A water cannon turns on a hollow spindle, driven by a worm. This housing turns round the spindle and carries the drive.

The cannon has two of these joints. In the pan joint z points straight down. In the tilt joint z lies level and -y points down, and there the spindle turns in the housing.

z runs from the waterway's flange, x from the spindle towards the worm:
- Flange: 146 across, a 100 mm pilot bore 3.3 deep, eight M6 screws on a 131 circle. A pressure seal for the spindle's 75 mm nose sits in it.
- Spindle bearing: 110 outside, 16 wide, from z = 11.
- Second seal, 75 × 85 × 6, from z = 4. Leakage between the seals must escape.
- Worm wheel: 119 across, from z = 29.5.
- Cap at z = 80: 119.95 mm spigot, seven M6 screws 45° apart on a 131 circle. The eighth place, 165° round from x, stays empty, as the cannon's outlet tube would cover it. The cap holds the other bearing.
- Worm: 75 off the spindle at z = 42, 45 across, in two 47 mm bearings. Motor adapter and cover close its ends, 68 and 62 from the middle, by four M5 screws each on a 59 circle.
- Grease nipple: M6, through the wall of the worm's tube at z = 42, on the side away from the spindle.

Loads: 4.4 kN of water thrust, 380 N m from recoil. Outdoors; 200 a year.

A round pot crossed by a tube is a casting's shape, and 200 a year suits sand. A356 casts soundly and keeps the turning mass low.

The mould parts in the plane of the worm's axis. From there the outside tapers by 1.2° both ways, and a cross core forms the hollows.

The pot is about 142 across with a 120 mm gear room, so the wheel has 0.5 mm round it and the wall of 11 mm takes the cap's M6 threads; at the flange's end it is 16 mm. The thrust pulls on this wall: over seven cap screws it is 630 N each. The eight flange screws take the recoil's moment as well, up to 1450 N more on one screw. That makes about 2 kN, well under an M6's preload of some 6 kN.

Bearing, seal and gear bores step down from the cap's end and are machined from that side, so they share one axis. A spigot of 100 × 3 centres the housing on the waterway. The worm's tube is 70 across, bored 47 right through, so the worm slides in endways.

A 3 mm weep hole leaves the space between the two seals, so leaking water shows outside before it reaches the bearing.

The part in build123d (millimetres):

```python
"""Gear housing."""

from functools import cache
from math import cos, radians, sin, tan
from build123d import *

PITCH = {3: 0.5, 4: 0.7, 5: 0.8, 6: 1, 8: 1.25, 10: 1.5, 12: 1.75, 16: 2}
SWIVEL_D, SWIVEL_L, SWIVEL_FLOOR, SWIVEL_ROOM, SWIVEL_PCD, SWIVEL_BOLTS, SWIVEL_PILOT = 142, 80, 11, 120, 131, 8, (100, 3)
SWIVEL_BEARING = (80, 110, 16)
WATER_SEAL = (75, 85, 6)
NOSE_GAP = 0.5
GUARD_SEAL_AT = 4
WEEP_D = 3
MODULE = 2.5
WHEEL_TEETH = 44
WORM_D = 40
WORM_X = (MODULE * WHEEL_TEETH + WORM_D) / 2
WORM_Z = 42
WORM_BEARING = (20, 47, 14)
BARREL_D = 70
BARREL_ENDS = (-68, 62)
BARREL_PCD = 59
LEAD_IN = 1.5
LOW = (Align.CENTER, Align.CENTER, Align.MIN)
X, Y, Z = Vector(1, 0, 0), Vector(0, 1, 0), Vector(0, 0, 1)


def facing(point, way, across=None):
    """A place at point whose z runs along way."""
    return Location(Plane(point, x_dir=across, z_dir=way))


def polar(r, angle, centre=(0, 0)):
    return centre[0] + r * cos(radians(angle)), centre[1] + r * sin(radians(angle))


def circle_of(pcd, count, first=0, z=0):
    return [Pos(*polar(pcd / 2, first + 360 * k / count), z) for k in range(count)]


def turned(*corners, plane=Plane.XZ):
    """Half section of a round piece from corners (diameter, z) or (diameter, z, chamfer)."""
    points = [Vector(c[0] / 2, c[1]) for c in corners]
    line = []
    for k, (corner, p) in enumerate(zip(corners, points)):
        line += [p + (q - p).normalized() * corner[2] for q in (points[k - 1], points[(k + 1) % len(points)])] if len(corner) > 2 else [p]
    with BuildSketch(plane) as section:
        with BuildLine():
            Polyline(*line, close=True)
        make_face()
    return section.sketch


@cache
def blind_thread(d, depth):
    """What tap drill and tap take out below z = 0."""
    core, deep = d - PITCH[d], depth + 3 * PITCH[d]
    with BuildPart() as cutter:
        revolve(turned((0, 1), (d, 1), (d, -depth), (core, -depth), (core, -deep), (0, -deep - 0.3 * core)), Axis.Z)
    return cutter.part


def tap(places, d, depth):
    with Locations(*places):
        add(blind_thread(d, depth), mode=Mode.SUBTRACT)


def drill(places, d, reach=None):
    """Through holes; with reach, only so far to either side of each place."""
    with Locations(*places):
        Hole(d / 2, reach)


def rod(d, z0, z1, at=Location(), mode=Mode.ADD):
    with Locations(at * Pos(0, 0, z0)):
        Cylinder(d / 2, z1 - z0, align=LOW, mode=mode)


def lead_in(d, z, way, size=LEAD_IN):
    """Corners of the cone at the mouth z of a bore that runs on along way (1 or -1)."""
    return [(d + 2 * size, z), (d, z + way * size / tan(radians(30)))]


SWIVEL_HOLES = circle_of(SWIVEL_PCD, SWIVEL_BOLTS, 180 / SWIVEL_BOLTS)
WORM_PLACE = facing((WORM_X, 0, WORM_Z), Y, X)  # its z runs from the motor to the cover
BARREL_HOLES = circle_of(BARREL_PCD, 4, 45)
MOTOR_END = WORM_PLACE * facing((0, 0, BARREL_ENDS[0]), -Z, X)
HAND_END = WORM_PLACE * Pos(0, 0, BARREL_ENDS[1])
CLIP_AT = SWIVEL_FLOOR + SWIVEL_BEARING[2]
CAP_HOLES = circle_of(SWIVEL_PCD, SWIVEL_BOLTS, 210)[:-1]  # none lies behind the outlet tube
WEEP = facing((0, -WATER_SEAL[0] / 2 - 1.5, 1), (0, -cos(radians(10)), sin(radians(10))))  # it runs downhill on both axes
NIPPLE_PLACE = facing((WORM_X + BARREL_D / 2, 0, WORM_Z), X)
DRAFT = tan(radians(1.2))


def housing_bores():
    """From the cap down, each diameter and its floor: gear room, bearing seat, relief, guard seal, weep chamber, and the lip behind the water seal."""
    nose = WATER_SEAL[0]
    return [(SWIVEL_ROOM, CLIP_AT), (SWIVEL_BEARING[1], SWIVEL_FLOOR), (102, SWIVEL_FLOOR - 1), (WATER_SEAL[1], GUARD_SEAL_AT), (nose + 5, -1), (nose + 2 * NOSE_GAP, -SWIVEL_PILOT[1] - 1)]


@cache
def make_gear_housing():
    """Drafted both ways from the worm's axis, where the mould parts. What passes the water seal leaves by the weep hole."""
    pilot, high = SWIVEL_PILOT
    with BuildPart() as housing:
        revolve(turned((0, 0), (SWIVEL_D, 0), (SWIVEL_D + 2 * DRAFT * WORM_Z, WORM_Z), (SWIVEL_D + 2 * DRAFT * (2 * WORM_Z - SWIVEL_L), SWIVEL_L), (0, SWIVEL_L)), Axis.Z)
        rod(BARREL_D, *BARREL_ENDS, WORM_PLACE)
        revolve(turned((0, -high), (pilot - 0.06, -high, 0.5), (pilot - 0.06, 0), (0, 0)), Axis.Z)
        for bore, floor in housing_bores():
            rod(bore, floor, SWIVEL_L, mode=Mode.SUBTRACT)
        for bore, mouth in ((SWIVEL_ROOM, SWIVEL_L), (SWIVEL_BEARING[1], CLIP_AT), (WATER_SEAL[1], SWIVEL_FLOOR - 1)):
            revolve(turned((0, mouth), *lead_in(bore, mouth, -1, 0.5), (0, mouth - 2)), Axis.Z, mode=Mode.SUBTRACT)
        rod(WORM_BEARING[1], *BARREL_ENDS, WORM_PLACE, Mode.SUBTRACT)
        rod(WEEP_D, 0, SWIVEL_D / 2, WEEP, Mode.SUBTRACT)
        drill([NIPPLE_PLACE], 6, 14)
        tap([p * Rot(180, 0, 0) for p in SWIVEL_HOLES], 6, 13)
        tap([Pos(0, 0, SWIVEL_L) * p for p in CAP_HOLES], 6, 12)
        tap([end * p for end in (MOTOR_END, HAND_END) for p in BARREL_HOLES], 5, 12)
    return housing.part


result = make_gear_housing()
```
